The deck closes a toy buggy's chassis from above and shows an open cockpit with a crew of two. Datum: car's middle, z 0 at the chassis seam, nose toward -y. Sizes in mm.
- Tub: its rim meets the deck at z 0, from y -80.5 to 73.5, 62 wide at most. Screws of 2.6 come up at (±24.3, ±37.5) and (0, ±62.5). Round each is a recess 0.8 deep: front 4.7 round, rear 4.7 x 5.4 along y, sides 5.4 round.
- Four legs turn half in the deck, on axes at y ±54.5, z 0: sleeves 14.6 across outside x 18, journals 9.4 across from x 7 to 12.5. A sleeve lifts with 33 N.
- Leg caps have plates that top out at z 6.9 and need backing near (±15, ±41).
- Cage posts stand at z 17 on (±13.4, -61) and (±14, 68), a dummy engine on (±9, 43.5); all take 2 mm screws.
- Helmets with 5.7 bores sit at (±18, 10.3), z 29.5.
- 100,000 a year.

Everything from cockpit to leg bearings can be one ABS injection moulding, because the crew faces up and the bearings face down. The shell is about 1.5 mm thick and parts at z 14.5, where its flanks are widest.

Six bosses take the tub's screws, each ending in a 4.6 mm spigot 0.8 mm high. The front one fits its recess with 0.1 mm of play and the rear one can slide along the car. The side ones have 0.8 mm of room, so unequal shrinkage does not force the halves.

The wall and hanging ribs are bored 14.8 and 9.6 mm for the legs, 0.2 mm over sleeve and journal. Other ribs reach down to the leg caps at z 6.9.

Dash, console and torsos are cored from below to avoid sink marks. The arms, 3.6 mm wide and more, and the instrument pod, up to 4.6 mm thick beside the dash's core, would sink if they were solid, so they are hollow too. Each arm has a slot 1.2 mm wide from below, in three straight lengths, that ends at least 1.5 mm under its top, or 0.9 mm under the folds at the elbow. Along the whole arm it would break into the torso's core and leave feather edges, so it stops short of the torso, and a bay of that core hollows the shoulder, with 2 mm between the two. The pod has a round hollow of 6 mm radius about its centre, which leaves a wall of 1.5 mm. Screws for cage and engine enter from inside, and their seats leave 1 mm of plate. The necks are 5.6 mm across for the helmets.

CAD program (FreeCAD, mm):

```python
"""Deck."""

import math
import FreeCAD as App
import Part
from FreeCAD import Vector

ROOT_Y = 54.5  # root axes, from the middle of the car
LEGS = {"front left": (1, -1), "front right": (-1, -1), "rear left": (1, 1), "rear right": (-1, 1)}
WALL = 1.5
DRAFT = 0.7  # degrees
CORNER_R = WALL / 2  # inside corners between walls
PLAY = 0.2  # running fits, on the diameter
CLEAR_D = 2.2
SEAT_D = 4.2
BIG_PILOT_D = 2.05
BIG_BOSS_D = 5.6
TUBE_D = 14.6
SLEEVE_X = 18  # inner end of the legs' sleeves
RATCHET_W = 5.5
JOURNAL_D, JOURNAL_L = 9.4, 5.5
RATCHET_X = SLEEVE_X - RATCHET_W
PAWL_X = SLEEVE_X - RATCHET_W / 2
PAWL_PLATE_D = 9
PAWL_GUIDE, PAWL_PLATE = (10.3, 14), (14.7, 16.2)  # reaches
ROOT_CAP_Z = PAWL_PLATE_D / 2 + 0.1
ROOT_CAP_T = 2.3
RIB_T = 1.3
HULL = [(-80.5, 12), (-77, 17), (-72, 21), (-64, 24), (-54, 26.5), (-37, 29.3), (-22, 30.6),
        (-5, 31), (15, 30.7), (28, 29.6), (40, 28.2), (54, 25.5), (65, 21.5), (73.5, 16.5)]  # y, half width
NOSE_Y, TAIL_Y = HULL[0][0], HULL[-1][0]
DECK_Z, DECK_SPLIT_Z = 17, 14.5
NOSE_BLEND = 4
TUB_SIDE_SCREW, TUB_END_SCREW_Y = (24.3, 37.5), 62.5
TUB_SCREWS = [(sx * TUB_SIDE_SCREW[0], sy * TUB_SIDE_SCREW[1]) for sx, sy in LEGS.values()] + [(0, -TUB_END_SCREW_Y), (0, TUB_END_SCREW_Y)]
SPIGOT_D = 4.6
SPIGOT_H = 0.8
SEAT_X = 18
DASH_Y, DASH_X, DASH_Z = (-32.5, -22), 28, 20.5
POD, POD_R = (SEAT_X, DASH_Y[1] - 3.6, DASH_Z - 5), 7.5  # middle and radius of the instrument pod
CONSOLE_X, CONSOLE_Z = 4.5, 20
STEERING_D, STEERING_Y, STEERING_Z = 14, -14, 22
TORSO = [(DECK_Z - 0.5, 9, 8.7, 6.8), (24, 9.8, 7.7, 5.6), (27.5, 10.2, 6.6, 4.7), (29.5, 10.3, 4.4, 3.9)]  # z, y, half width, half depth
ARM = [(12, 6.3, 27.5), (7, 7.2, 26.5), (0, 8, 22), (-6, 6.8, 21.5), (-13, 4.6, 23)]  # y, x from the figure's middle, top
ARM_W, CREASES = 3.6, [(2.4, 23.2), (0, 22), (-2.4, 21.6)]  # y and top of the folds at the elbow
ARM_SLOT = [(6, 7.4, 23.7), (0, 8.05, 20.1), (-5, 7.1, 19.6), (-12, 4.95, 21.1)]  # y, x from the figure's middle, top
ARM_SLOT_W, ARM_SLOT_Y = 1.2, (-11.5, 5.3)  # hollows the arm as far as the torso
SHOULDER_BAY = (3.5, 7.2), (7.5, 10.5), 25.2  # x from the figure's middle, y, top; it opens into the torso's core
STRAPS, STRAP_STEP, STRAP_W, STRAP_H = 4, 2.3, 1.2, 0.4  # the harness
HELMET_Y = 10.3
NECK_D, NECK_H = 5.6, 3
SEAT_BACK = [(DECK_Z - 0.5, 9.5), (29, 8.5), (32, 6)]  # z, half width
SEAT_Y = 18.5
BULKHEAD_Y, BULKHEAD_X, BULKHEAD_Z = 25.5, (25, 18), 39
TAIL_LAMP_X, TAIL_LAMP_STEPS = (9, 16), [(2.7, 8), (2.1, 5.5), (1.4, 3)]  # how far each rib stands out, and where it ends
ENGINE_SCREWS = [(-9, 43.5), (9, 43.5)]
BAR_D, NODE_D = 3.4, 3.7
TAIL_RAIL = [(29.3, 35), (24.9, 57.5), (17.5, 74.3)]  # the lower rail, on the deck
CAGE_POSTS, DECK_SEAT_T = [(13.4, -61), (14, 68)], 1  # screwed to the deck
UP, DOWN = Vector(0, 0, 1), Vector(0, 0, -1)
SIDES = (1, -1)


def tan(degrees):
    return math.tan(math.radians(degrees))


def both_sides(points):
    return [(side * x, *rest) for x, *rest in points for side in SIDES]


def boss(at, d, height, way=UP, draft=DRAFT):
    """A round boss or cored pocket, d across at its foot, that narrows along way."""
    return Part.makeCone(d / 2, d / 2 - height * tan(draft), height, Vector(*at), way)


def pin(at, d, height, way=UP):
    return Part.makeCylinder(d / 2, height, Vector(*at), way)


def deep_pilot(at, d, depth, way=UP):
    """A long hole for a tapping screw, with the least draft; it is d across a third of the way in."""
    mouth = d + 2 * depth / 3 * tan(0.55)
    return [boss(at, mouth, depth, way, 0.55), boss(at, mouth + 0.6, 0.35, way, 45)]


def rib(xs, ys, root, tip, draft=DRAFT):
    """A rib or pocket that spans xs and ys at its tip and widens toward its root."""
    sections = []
    for z, more in ((root, abs(tip - root) * tan(draft)), (tip, 0)):
        x0, x1 = min(xs) - more, max(xs) + more
        y0, y1 = min(ys) - more, max(ys) + more
        sections.append(Part.makePolygon([Vector(x0, y0, z), Vector(x1, y0, z), Vector(x1, y1, z), Vector(x0, y1, z), Vector(x0, y0, z)]))
    return Part.makeLoft(sections, True, True)


def flat_pocket(xs, ys, root, tip):
    """A pocket with a rib's shape but plane faces, which are quicker to cut from the freeform crew than lofted ones."""
    more = (tip - root) * tan(DRAFT)

    def outline(span):
        low, high = min(span), max(span)
        return [(low - more, root), (high + more, root), (high, tip), (low, tip), (low - more, root)]

    across = Part.Face(Part.makePolygon([Vector(x, -40, z) for x, z in outline(xs)])).extrude(Vector(0, 80, 0))
    along = Part.Face(Part.makePolygon([Vector(-40, y, z) for y, z in outline(ys)])).extrude(Vector(80, 0, 0))
    return across.common(along)


def normal_at(face, at):
    return face.normalAt(*face.Surface.parameter(at))


def cove(part, edge, faces, radius):
    """What rounds the inside corner at that straight edge. Its rims and its back lie inside the walls; it runs into a wall that closes the corner, and stops short of an open end."""
    start, end = [vertex.Point for vertex in edge.Vertexes]
    sections = []
    for at, other in ((start, end), (end, start)):
        first, second = [normal_at(face, at) for face in faces]
        middle = (first + second).normalize()
        r = radius * min(1, 1 / math.tan(first.getAngle(second) / 2))
        onward = (at - other).normalize()
        at = at + onward * (0.5 if part.isInside(at + (onward + middle) * 0.3, 1e-6, True) else -0.2)
        centre, back = at + middle * (r / middle.dot(first)), at - middle * 0.3
        rims = [centre - normal * (r + 0.03) for normal in (first, second)]
        sections.append(Part.Wire([
            Part.Arc(rims[0], centre - middle * r, rims[1]).toShape(),
            Part.LineSegment(rims[1], back).toShape(),
            Part.LineSegment(back, rims[0]).toShape(),
        ]))
    return Part.makeLoft(sections, True, True)


def round_corners(part, longer_than, radius=CORNER_R, where=lambda at: True):
    """Rounds the long straight inside corners between the walls and ribs of a part; steps lower than the radius, bends under 45 degrees and slits stay."""
    coves = []
    for edge in part.Edges:
        if edge.Length <= longer_than or len(edge.Vertexes) != 2:
            continue
        start, end = [vertex.Point for vertex in edge.Vertexes]
        at = (start + end) * 0.5
        if edge.Length - (end - start).Length > 0.001 or not where(at):
            continue
        faces = part.ancestorsOfType(edge, Part.Face)
        if len(faces) != 2:
            continue
        first, second = [normal_at(face, at) for face in faces]
        if 45 < math.degrees(first.getAngle(second)) < 145:
            # in an inside corner, each face runs the way the other one looks
            lean = first.dot(second)
            rims = (at + (second - first * lean).normalize() * radius, at + (first - second * lean).normalize() * radius)
            if all(face.distToShape(Part.Vertex(rim))[0] < 0.15 for face, rim in zip(faces, rims)):
                coves.append(cove(part, edge, faces, radius))
    return part.fuse(coves).removeSplitter()


def hull_row(y):
    """Half width at y, on a curve through the rows of HULL."""
    k = min(max(sum(row[0] <= y for row in HULL) - 1, 0), len(HULL) - 2)

    def slope(i):
        before, after = HULL[max(i - 1, 0)], HULL[min(i + 1, len(HULL) - 1)]
        return (after[1] - before[1]) / (after[0] - before[0])

    step = HULL[k + 1][0] - HULL[k][0]
    t = (y - HULL[k][0]) / step
    return (1 + 2 * t) * (1 - t) ** 2 * HULL[k][1] + t * (1 - t) ** 2 * step * slope(k) + t * t * (3 - 2 * t) * HULL[k + 1][1] + t * t * (t - 1) * step * slope(k + 1)


def hull_rows(inset, count=28):
    """Rows of y and half width of the surface that lies inset inside the hull."""
    rows = []
    for k in range(count):
        share = k / (count - 1)
        y = NOSE_Y + inset + (TAIL_Y - NOSE_Y - 2 * inset) * (0.6 * share + 0.4 * (1 - math.cos(math.pi * share)) / 2)
        rows.append((y, hull_row(y) - inset * math.hypot(1, hull_row(y + 0.5) - hull_row(y - 0.5))))
    return rows


def hull_plan(inset, z):
    """The outline of the chassis at its seam, or a line inside or outside it."""
    rows = hull_rows(inset)
    nose, r = rows[0][0], NOSE_BLEND - inset
    feet, flanks = [], []
    for side in SIDES:
        curve = Part.BSplineCurve()
        curve.interpolate([Vector(side * half, y, z) for y, half in rows])
        flank = curve.toShape()
        # the nose's corner is round: find where its arc touches the flank
        low, high = curve.FirstParameter, (curve.FirstParameter + curve.LastParameter) / 2
        for _ in range(60):
            u = (low + high) / 2
            touch, along = flank.valueAt(u), flank.tangentAt(u)
            centre = touch + Vector(-side * along.y, side * along.x, 0) * r
            if centre.y < nose + r:
                low = u
            else:
                high = u
        foot = Vector(centre.x, nose, z)
        middle = centre + (foot + touch - centre * 2).normalize() * r
        feet.append(foot)
        flanks.append([Part.Arc(foot, middle, touch).toShape(), curve.toShape(u, curve.LastParameter)])
    tail, half = rows[-1]
    return Part.Wire([
        Part.LineSegment(feet[1], feet[0]).toShape(),
        *flanks[0],
        Part.LineSegment(Vector(half, tail, z), Vector(-half, tail, z)).toShape(),
        *reversed(flanks[1]),
    ])


def root_spans(sx, sy):
    """Turn distances from the middle of the car, and reaches from a root axis, into x and y."""
    return (lambda a, b: (sx * a, sx * b)), (lambda a, b: (sy * (ROOT_Y - a), sy * (ROOT_Y - b)))


def root_bores(sx, sy):
    way = Vector(sx, 0, 0)
    return [
        pin((sx * SLEEVE_X, sy * ROOT_Y, 0), TUBE_D + PLAY, 15, way),
        pin((sx * (RATCHET_X - JOURNAL_L - 1), sy * ROOT_Y, 0), JOURNAL_D + PLAY, JOURNAL_L + 1, way),
    ]


def arm(x, side):
    """One arm of a figure, lying on the cockpit's floor."""
    sections, half = [], ARM_W / 2
    for y, out, top in ARM:
        middle, foot = x + side * out, half + (top - DECK_Z) * tan(1.5)
        left, right = Vector(middle - half, y, top - half + 0.2), Vector(middle + half, y, top - half + 0.2)
        low_right, low_left = Vector(middle + foot, y, DECK_Z - 0.5), Vector(middle - foot, y, DECK_Z - 0.5)
        sections.append(Part.Wire([
            Part.Arc(left, Vector(middle, y, top), right).toShape(),
            Part.LineSegment(right, low_right).toShape(),
            Part.LineSegment(low_right, low_left).toShape(),
            Part.LineSegment(low_left, left).toShape(),
        ]))
    limb = Part.makeLoft(sections, True, False, False, 8)
    elbow = x + side * max(out for _, out, _ in ARM)
    for y, top in CREASES:
        limb = limb.cut(rib((elbow - half + 0.5, elbow + half - 0.5), (y - 0.2, y + 0.2), top + 1, top - 0.6, 20))
    return limb


def arm_core(x, side):
    """What hollows one arm from below: a slot that follows it in straight lengths, and a bay at the shoulder."""
    low, half, deep = DECK_Z - WALL - 0.1, ARM_SLOT_W / 2, 10
    foot = half + deep * tan(DRAFT)
    path = [Vector(x + side * out, y, top) for y, out, top in ARM_SLOT]
    across, along, bay_top = SHOULDER_BAY
    lengths = []
    for a, b in zip(path, path[1:]):
        corners = [a + Vector(*corner) for corner in ((half, 0, 0), (-half, 0, 0), (-foot, 0, -deep), (foot, 0, -deep), (half, 0, 0))]
        lengths.append(Part.Face(Part.makePolygon(corners)).extrude(b - a))
    slot = lengths[0].fuse(lengths[1:])
    slot = slot.common(flat_pocket((x - 12, x + 12), ARM_SLOT_Y, low, ARM[0][2]))
    return slot.fuse(flat_pocket([x + side * a for a in across], along, low, bay_top))


def pod_core():
    """What hollows the instrument pod from below; toward the nose it ends inside the dash's core."""
    x, y, z = POD
    ball = Part.makeSphere(POD_R - WALL, Vector(*POD), UP, -8, 90, 360)
    return ball.common(flat_pocket((x - POD_R, x + POD_R), (y - 5, y + POD_R), z - POD_R, z + POD_R))


def torso(x, inset):
    sections = []
    for k, (z, y, half, deep) in enumerate(TORSO):
        middle = Vector(x, y, z - inset * (k in (0, len(TORSO) - 1)))
        sections.append(Part.Wire(Part.Ellipse(middle, half - inset, deep - inset).toShape()))
    return Part.makeLoft(sections, True, True)


def harness(x):
    straps = []
    for k in range(STRAPS):
        middle = x + (k - (STRAPS - 1) / 2) * STRAP_STEP
        straps.append(rib((middle - STRAP_W / 2, middle + STRAP_W / 2), (0, TORSO[0][1]), DECK_Z - 0.3, TORSO[-1][0] - 0.6, 0.55))
    return Part.makeCompound(straps).common(torso(x, -STRAP_H))


def upright(x, y, rows, thickness):
    """A plate that stands across the cockpit; rows of z and half width."""
    sections, r = [], 0.4 * thickness
    bulge = r * (1 - math.sqrt(0.5))
    for z, half in rows:
        deep = thickness / 2 + (rows[-1][0] - z) * tan(1)
        corners = []
        for sx, sy in ((1, 1), (-1, 1), (-1, -1), (1, -1)):
            points = [Vector(x + sx * (half - a), y + sy * (deep - b), z) for a, b in ((0, r), (bulge, bulge), (r, 0))]
            corners.append(points if sx == sy else points[::-1])
        edges = []
        for k, corner in enumerate(corners):
            edges.append(Part.LineSegment(corners[k - 1][2], corner[0]).toShape())
            edges.append(Part.Arc(*corner).toShape())
        sections.append(Part.Wire(edges))
    return Part.makeLoft(sections, True, True)


def cockpit():
    """Dash, console, seats and the bodies of the crew."""
    base = DECK_Z - 0.5
    inside = rib((-DASH_X, DASH_X), DASH_Y, base, DASH_Z, 8)
    inside = inside.makeFillet(0.8, [e for e in inside.Edges if e.BoundBox.ZMin > DASH_Z - 0.01])
    parts = [
        rib((-CONSOLE_X, CONSOLE_X), (DASH_Y[1] - 1, BULKHEAD_Y), base, CONSOLE_Z, 8),
        upright(0, BULKHEAD_Y, [(base, BULKHEAD_X[0]), (BULKHEAD_Z, BULKHEAD_X[1])], 1.2),
        Part.makeSphere(POD_R, Vector(*POD), UP, 8, 90, 360),
    ]
    for side in SIDES:
        x = side * SEAT_X
        parts += [upright(x, SEAT_Y, SEAT_BACK, 2.4), torso(x, 0), harness(x), pin((x, HELMET_Y, TORSO[-1][0]), NECK_D, NECK_H)]
        parts += [arm(x, hand) for hand in SIDES]
    for part in parts:
        inside = inside.fuse(part)
    return inside.removeSplitter()


def steering_wheel():
    """An upright disc that stands on the cockpit's floor."""
    base, r, y = DECK_Z - 0.5, STEERING_D / 2, STEERING_Y - 2
    top = [Vector(SEAT_X + r * math.cos(math.radians(a)), y, STEERING_Z + r * math.sin(math.radians(a))) for a in (3, 90, 177)]
    left, right = Vector(SEAT_X - r - 0.3, y, base), Vector(SEAT_X + r + 0.3, y, base)
    outline = Part.Wire([
        Part.Arc(*top).toShape(),
        Part.LineSegment(top[2], left).toShape(),
        Part.LineSegment(left, right).toShape(),
        Part.LineSegment(right, top[0]).toShape(),
    ])
    wheel = Part.Face(outline).extrude(Vector(0, 4, 0))
    return wheel.common(rib((SEAT_X - STEERING_D, SEAT_X + STEERING_D), (STEERING_Y - 0.9, STEERING_Y + 0.9), base - 1, STEERING_Z + STEERING_D, 1))


def tail_rail():
    """The lower rail of the tail, which runs round the deck's edge: round bars with a ball at each end."""
    chain = [Vector(x, y, DECK_SPLIT_Z) for x, y in TAIL_RAIL]
    chain += [Vector(-x, y, DECK_SPLIT_Z) for x, y in reversed(TAIL_RAIL)]
    parts = [Part.makeSphere(NODE_D / 2, point, Vector(0.39, -0.27, 0.88), -90, 90, 360) for point in chain]
    for k, (a, b) in enumerate(zip(chain, chain[1:])):
        parts.append(pin(a, BAR_D - 0.04 * (k % 4), (b - a).Length, b - a))
    return parts[0].fuse(parts[1:])


def side_boss(sx, sy):
    """A screw boss that runs into the wall."""
    root = DECK_Z - WALL + 0.2
    x, y = sx * TUB_SIDE_SCREW[0], sy * TUB_SIDE_SCREW[1]
    end = x + sx * BIG_BOSS_D
    sections = []
    for z, r in ((root, BIG_BOSS_D / 2), (0, BIG_BOSS_D / 2 - root * tan(DRAFT))):
        a, b, c, d = Vector(x, y + r, z), Vector(x, y - r, z), Vector(end, y - r, z), Vector(end, y + r, z)
        sections.append(Part.Wire([
            Part.Arc(a, Vector(x - sx * r, y, z), b).toShape(),
            Part.LineSegment(b, c).toShape(),
            Part.LineSegment(c, d).toShape(),
            Part.LineSegment(d, a).toShape(),
        ]))
    return Part.makeLoft(sections, True, True)


def deck_fittings():
    """All that hangs from the deck's ceiling: the inner saddles, the ribs that back the root caps, and the screw bosses."""
    root = DECK_Z - WALL + 0.2
    inner = (RATCHET_X - JOURNAL_L + 0.3, RATCHET_X - JOURNAL_L + 0.3 + RIB_T)
    middle = (PAWL_X - RIB_T / 2, PAWL_X + RIB_T / 2)
    parts = [boss((x, y, root), BIG_BOSS_D, root, DOWN) for x, y in TUB_SCREWS[len(LEGS):]]
    parts += [side_boss(sx, sy) for sx, sy in LEGS.values()]
    parts += [pin((x, y, 0), SPIGOT_D, SPIGOT_H, DOWN) for x, y in TUB_SCREWS]
    for sx, sy in LEGS.values():
        across, along = root_spans(sx, sy)
        tie = ROOT_Y - TUB_END_SCREW_Y
        parts.append(rib(across(*inner), along(tie - RIB_T / 2, 7), root, 0))
        parts.append(rib(across(BIG_BOSS_D / 2 - 0.8, inner[0] + 0.5), along(tie - RIB_T / 2 + 0.1, tie + RIB_T / 2), root, 0.5))  # ties the saddle to the end screw's boss
        parts.append(rib(across(*middle), along(PAWL_GUIDE[0], PAWL_PLATE[1]), root, ROOT_CAP_Z + ROOT_CAP_T))
    fittings = parts[0].fuse(parts[1:]).removeSplitter()
    return fittings.common(Part.Face(hull_plan(WALL / 2, -2)).extrude(Vector(0, 0, DECK_Z + 2)))


ceiling = DECK_Z - WALL
deck = Part.makeLoft([hull_plan(0, 0), hull_plan(-DECK_SPLIT_Z * tan(1), DECK_SPLIT_Z), hull_plan(0, DECK_Z)], True, True)
room = Part.makeLoft([hull_plan(WALL - 0.05, 0), hull_plan(WALL + 0.15, ceiling)], True, True)
room = room.makeFillet(CORNER_R, [e for e in room.Edges if e.BoundBox.ZMin > ceiling - 0.01])
deck = deck.cut(room)
deck = deck.fuse(deck_fittings()).removeSplitter()
deck = round_corners(deck, 12)
deck = deck.fuse(tail_rail())
for side in SIDES:
    for k, (out, end) in enumerate(TAIL_LAMP_STEPS):
        deck = deck.fuse(rib((side * (TAIL_LAMP_X[0] + 0.3 * k), side * (TAIL_LAMP_X[1] - 0.3 * k)), (TAIL_Y - 0.5, TAIL_Y + out), DECK_SPLIT_Z, end))
deck = deck.removeSplitter()

holes = []  # bores and screw holes come before the crew, while the part is still quick to cut
for sx, sy in LEGS.values():
    holes += root_bores(sx, sy)
for x, y in TUB_SCREWS:
    holes += deep_pilot((x, y, -SPIGOT_H), BIG_PILOT_D, ceiling + 0.5)
for x, y in both_sides(CAGE_POSTS) + ENGINE_SCREWS:
    holes.append(pin((x, y, DECK_Z), CLEAR_D, WALL, DOWN))
    holes.append(pin((x, y, ceiling), SEAT_D, WALL - DECK_SEAT_T))
deck = deck.cut(holes)

deck = deck.fuse(cockpit()).removeSplitter()
deck = round_corners(deck, 12, where=lambda at: abs(at.y - BULKHEAD_Y) < WALL and abs(at.z - DECK_Z) < 0.1)  # the bulkhead's foot
deck = deck.fuse(steering_wheel()).removeSplitter()

cores = [
    rib((-DASH_X + WALL, DASH_X - WALL), (DASH_Y[0] + WALL, DASH_Y[1] - WALL), ceiling - 0.1, DASH_Z - WALL, 8),
    rib((-CONSOLE_X + WALL, CONSOLE_X - WALL), (DASH_Y[1] - 3, BULKHEAD_Y - WALL), ceiling - 0.1, CONSOLE_Z - WALL, 8),
    pod_core(),
]
cores += [arm_core(side * SEAT_X, hand) for side in SIDES for hand in SIDES]
for side in SIDES:
    cores.append(torso(side * SEAT_X, WALL))
    cores.append(boss((side * SEAT_X, HELMET_Y, TORSO[-1][0] - 2), NECK_D - 2.4, NECK_H + 0.8))
for core in cores:
    deck = deck.cut(core)

result = deck.removeSplitter()
Part.show(result)
```
